- Lets a screw hold a shoulder strap to a rigid back plate without crushing the cloth.
- Datum: the plate's face, on the screw's axis.
- In the plate: a steel insert, 10 mm long and 8 mm across with a 0.5 mm edge chamfer, flush with the face and tapped M5.
- On the plate: 1 mm of cloth, then two plies of 1.2 mm webbing that stand 2.8 mm high when loose. All have 8 mm holes.
- Screw: M5 x 12 button head, 9.5 mm across and 2.75 mm high.
- Above: a foam pad with a 20 mm round pocket, whose floor is 8.5 mm from the datum. Nothing may touch it.
- Load: the strap pulls with about 200 N. The screw is undone whenever the back length is reset.
- Sweat and rain. 1,000 a year.

A screw tightened on webbing works loose as the cloth settles, so the sleeve gives it a metal path to the insert. It is turned in one piece from 6061-T6 and anodised.

The neck is 7.5 mm across, which passes the 8 mm holes and lands on the insert. It is 3.8 mm long. The cloth and both plies measure 3.4 mm pressed flat, so they are kept in place but not squeezed. Against the webbing, 200 N bears on 7.5 x 2.4 mm, or 11 MPa.

The flange is 18 mm across and laps the hole by 5 mm all round, so the webbing can't pull over it. That leaves 1 mm to the pocket's side. At 1.5 mm thick it brings the screw's head to 8.05 mm, just under the pocket's floor.

The bore is 5.3 mm. With 5.3 mm of sleeve under its head, the screw still engages 6.7 mm of steel thread.

The model, in CadQuery:

```python
"""Anchor sleeve. z = 0 is the flange's face under the screw's head, and +z points to the plate, whose face is at z = 5.3."""

import cadquery as cq

CLOTH = 1
WEBBING = 1.2
TUCK = 0.8
ANCHOR_SLEEVE = (18, 1.5, 7.5, 5.3)
ANCHOR_STACK = WEBBING + 2 * TUCK

ANCHOR_NECK = ANCHOR_STACK + CLOTH

flange, thick, neck, bore = ANCHOR_SLEEVE

result = (
    cq.Workplane("XY")
    .circle(flange / 2)
    .extrude(thick)
    .faces(">Z")
    .workplane()
    .circle(neck / 2)
    .extrude(ANCHOR_NECK)
    .faces(">Z")
    .workplane()
    .hole(bore)
)
```
